Housing and cylinder of a two-jaw air gripper on a robot. Datum: mounting face z = 0, cylinder axis; jaws open along X.

- Robot: 17 mm spigot, 1 mm high; 4 mm dowel, 5 mm tall, at 16 mm radius, 45° from X; two screws 40 mm apart along Y, M6 from behind or M5 from the jaw end.
- 20 mm piston, stopping at z 7. Air spaces: z 7–12 and 40.5–52.8.
- Two M5 fittings; 8 bar; piston below 0.25 m/s.
- 26 mm flanges, z 52.8–60.3, inserted from the jaw end.
- Spacer above them to z 93: 46 mm along X, 22.12 mm thick, with 27.5 mm round backs.
- Two 5 m6 × 32 pivot pins along Y at x ±11.5, z 81.5, carrying 394 N together.
- Two switch T-slots: mouth 5.2, chamber 6.5, depth 5 mm.
- Within 55 mm diameter and 0.3 kg.
- 1,000 a year.

The mass limit points to aluminium: about 95 cm³ of 6061-T6 is 0.26 kg. The shape is mostly round, so it is turned from bar in two chuckings, then milled and anodised.

The bore is blind and cut from the jaw end, so the mounting face needs no cap. The head's 27.8 mm bore lets the flanges and the spacer's round backs through, and its 22.2 mm slot leaves the spacer 0.04 mm a side. The thinnest outer wall under pressure, between flange seat and switch slot, is 3.25 mm: 0.8 × 13 / 3.25 = 3.2 MPa.

Each port ends in a 0.5 mm throttle. About 30 cm³/s of air over 3.1 cm² of piston gives 0.1 m/s.

One cheek's pivot holes are 4.98 mm to grip the pins. The other's are 5.01 mm, so pressing doesn't draw the slot shut. The 5.1 mm mounting holes pass M5 and are tapped M6 at the base; 9.5 mm flutes clear the screw heads.

The model, in FreeCAD:

```python
"""Body."""

from math import cos, radians, sin, sqrt, tan
import FreeCAD as App
import Part
from FreeCAD import Vector

BODY_D = 50
ACROSS_FLATS = 42.5
SHOULDER_Z = 60
COLLAR_T = 2
BODY_CHAMFER = 0.5
HEAD_D = 43
HEAD_TOP = 93.5
DOME_R = 11
HEAD_ROOT_R = 1
HEAD_SLOT_W = 22.2
HEAD_BORE_D = 27.8
HEAD_BORE_TOP = HEAD_TOP - DOME_R + sqrt(DOME_R**2 - (HEAD_BORE_D / 2 - HEAD_D / 2 + DOME_R) ** 2)
FLUTE_D = 9.5
MOUNT_PITCH = 40
MOUNT_HOLE_D = 5.1
MOUNT_THREAD, MOUNT_THREAD_L = 6, 12  # M6 from the base
CENTRING_D, CENTRING_DEPTH = 17, 1.5  # H9 recess for the host's spigot
DOWEL_D, DOWEL_DEPTH, DOWEL_R, DOWEL_ANGLE = 4, 6, 16, 45  # H7 hole for the host's ISO 8734 pin, which clocks the gripper
DOWEL_DRILL_D, DOWEL_DRILL_L = 3.8, 7
DOWEL_AT = Vector(DOWEL_R * cos(radians(DOWEL_ANGLE)), DOWEL_R * sin(radians(DOWEL_ANGLE)), 0)
EDGE_BREAK = 0.3
BORE_D = 20
FLOOR_Z = 7
SEAT_D = 26
LEAD_IN, LEAD_IN_L = 0.5, 1.2  # cones that take the seals into bore and seat
PORT_ANGLE = 30
PORT_Z = (11, 43)
SPOT_D, SPOT_DEPTH = 10, 1
PORT_THREAD, PORT_PITCH = 5, 0.8
PORT_THREAD_L, PORT_DRILL_L = 7, 11.5
AIRWAY_D = 0.5  # a fixed throttle, which keeps the piston under 0.25 m/s
DRILL_POINT = 140
SWITCH_MOUTH = 5.2
SWITCH_W, SWITCH_DEPTH, SWITCH_LIP = 6.5, 5, 1.5  # the chamber behind the lips
WINDOW_Z, WINDOW_L, WINDOW_W, WINDOW_R = 41, 11, 10.5, 2.5  # alike on both flats
PIVOT_X, PIVOT_Z = 11.5, 81.5
PIVOT_D = 5
PIVOT_L = 32
PIVOT_MOUTH_D = 5.6
PIVOT_PRESS = 0.02
PIVOT_SLIP = 0.01  # a push fit in the +Y cheek, away from the ports, so that pressing a pin doesn't close the head on its jaw
SHELL_Z = SHOULDER_Z + 0.3
FLANGE_T, GUIDE_FLANGE_T = 4.5, 3
FLANGE_Z = SHELL_Z - GUIDE_FLANGE_T - FLANGE_T  # the air, or the piston at the top of its stroke, keeps the flanges up against the spacer
SEAT_SPARE = 0.1  # room under them, so that the pivot pins go in
SEAT_Z = FLANGE_Z - SEAT_SPARE
UP = Vector(0, 0, 1)
PORT_WAY = Vector(-sin(radians(PORT_ANGLE)), -cos(radians(PORT_ANGLE)), 0)


def point_length(d, angle=DRILL_POINT):
    """Length of a drill's cone."""
    return d / 2 / tan(radians(angle / 2))


def polyline(*points):
    """Edges through these (x, z) points of the XZ plane."""
    return Part.makePolygon([Vector(x, 0, z) for x, z in points]).Edges


def arc(*points):
    """Arc through three (x, z) points of the XZ plane."""
    return Part.Arc(*[Vector(x, 0, z) for x, z in points]).toShape()


r, head_r, c = BODY_D / 2, HEAD_D / 2, BODY_CHAMFER

# Turned: barrel, domed head, blind bore, flange seat and centring recess
root_x, root_z = head_r + HEAD_ROOT_R, SHOULDER_Z + HEAD_ROOT_R
dome_x, dome_z = head_r - DOME_R, HEAD_TOP - DOME_R
outside = Part.Wire(
    polyline((head_r - DOME_R, HEAD_TOP), (0, HEAD_TOP), (0, CENTRING_DEPTH), (CENTRING_D / 2, CENTRING_DEPTH),
             (CENTRING_D / 2, EDGE_BREAK), (CENTRING_D / 2 + EDGE_BREAK, 0), (r - c, 0), (r, c),
             (r, SHOULDER_Z - c), (r - c, SHOULDER_Z), (root_x, SHOULDER_Z))
    + [arc((root_x, SHOULDER_Z), (root_x - HEAD_ROOT_R * sqrt(0.5), root_z - HEAD_ROOT_R * sqrt(0.5)), (head_r, root_z))]
    + polyline((head_r, root_z), (head_r, dome_z))
    + [arc((head_r, dome_z), (dome_x + DOME_R * sqrt(0.5), dome_z + DOME_R * sqrt(0.5)), (dome_x, HEAD_TOP))])
inside = Part.Wire(
    polyline((0, FLOOR_Z), (BORE_D / 2, FLOOR_Z), (BORE_D / 2, SEAT_Z - LEAD_IN_L), (BORE_D / 2 + LEAD_IN, SEAT_Z),
             (SEAT_D / 2, SEAT_Z), (SEAT_D / 2, SHOULDER_Z - LEAD_IN_L), (SEAT_D / 2 + LEAD_IN, SHOULDER_Z),
             (HEAD_BORE_D / 2, SHOULDER_Z), (HEAD_BORE_D / 2, HEAD_BORE_TOP - EDGE_BREAK),
             (HEAD_BORE_D / 2 + EDGE_BREAK + HEAD_TOP - HEAD_BORE_TOP, HEAD_TOP), (0, HEAD_TOP), (0, FLOOR_Z)))
half = Part.Face(outside).cut(Part.Face(inside)).Faces[0]
body = half.revolve(Vector(0, 0, 0), UP, 360)

# Head slot, and the flutes that pass the mounting screws' heads
head_l = HEAD_TOP - SHOULDER_Z
body = body.cut(Part.makeBox(BODY_D, HEAD_SLOT_W, head_l, Vector(-r, -HEAD_SLOT_W / 2, SHOULDER_Z)))
for y in (-MOUNT_PITCH / 2, MOUNT_PITCH / 2):
    body = body.cut(Part.makeCylinder(FLUTE_D / 2, head_l, Vector(0, y, SHOULDER_Z)))
    body = body.cut(Part.makeCylinder(MOUNT_HOLE_D / 2, SHOULDER_Z, Vector(0, y, 0)))
    body = body.cut(Part.makeCylinder(MOUNT_THREAD / 2, MOUNT_THREAD_L, Vector(0, y, 0)))

# Dowel hole in the base
dowel_mouth_r = DOWEL_D / 2 + EDGE_BREAK
for tool in (
    Part.makeCylinder(DOWEL_D / 2, DOWEL_DEPTH, DOWEL_AT),
    Part.makeCone(dowel_mouth_r, 0, dowel_mouth_r, DOWEL_AT),
    Part.makeCylinder(DOWEL_DRILL_D / 2, DOWEL_DRILL_L, DOWEL_AT),
    Part.makeCone(DOWEL_DRILL_D / 2, 0, point_length(DOWEL_DRILL_D), DOWEL_AT + UP * DOWEL_DRILL_L),
):
    body = body.cut(tool)

# Flats up to the collar, each with a switch slot and its window
flat_x = ACROSS_FLATS / 2
slot_x = flat_x - SWITCH_DEPTH
window = Part.makeBox(r, WINDOW_W, WINDOW_L, Vector(slot_x, -WINDOW_W / 2, WINDOW_Z - WINDOW_L / 2))
window = window.makeFillet(WINDOW_R, [e for e in window.Edges if e.BoundBox.XLength > r / 2])
for tool in (
    Part.makeBox(r, BODY_D, SHOULDER_Z - COLLAR_T, Vector(flat_x, -r, 0)),
    Part.makeBox(r, SWITCH_MOUTH, SHOULDER_Z, Vector(slot_x, -SWITCH_MOUTH / 2, 0)),
    window,
    Part.makeBox(SWITCH_DEPTH - SWITCH_LIP, SWITCH_W, SHOULDER_Z, Vector(slot_x, -SWITCH_W / 2, 0)),
):
    body = body.cut(tool)
    body = body.cut(tool.rotated(Vector(0, 0, 0), UP, 180))

# Pivot holes, in line through both cheeks, with a counterbore and a lead-in down to each end of the pins
for side, hole_d in ((1, PIVOT_D + PIVOT_SLIP), (-1, PIVOT_D - PIVOT_PRESS)):
    outward, inward = Vector(0, side, 0), Vector(0, -side, 0)
    for x in (PIVOT_X, -PIVOT_X):
        pin_end = Vector(x, side * PIVOT_L / 2, PIVOT_Z)
        body = body.cut(Part.makeCylinder(hole_d / 2, PIVOT_L / 2, pin_end, inward))
        body = body.cut(Part.makeCone(PIVOT_MOUTH_D / 2, 0, PIVOT_MOUTH_D / 2, pin_end, inward))
        body = body.cut(Part.makeCylinder(PIVOT_MOUTH_D / 2, r, pin_end, outward))

# Ports: the lower one opens the jaws, the upper one closes them
drill_d = PORT_THREAD - PORT_PITCH
port_in = PORT_WAY * -1
for z in PORT_Z:
    spot = PORT_WAY * (r - SPOT_DEPTH) + Vector(0, 0, z)
    for tool in (
        Part.makeCylinder(SPOT_D / 2, 2 * SPOT_DEPTH, spot, PORT_WAY),
        Part.makeCylinder(PORT_THREAD / 2, PORT_THREAD_L, spot, port_in),
        Part.makeCylinder(drill_d / 2, PORT_DRILL_L, spot, port_in),
        Part.makeCylinder(AIRWAY_D / 2, r - BORE_D / 4, spot, port_in),
        Part.makeCone(drill_d / 2, 0, point_length(drill_d), spot + port_in * PORT_DRILL_L, port_in),
    ):
        body = body.cut(tool)

result = body.removeSplitter()
Part.show(result)
```
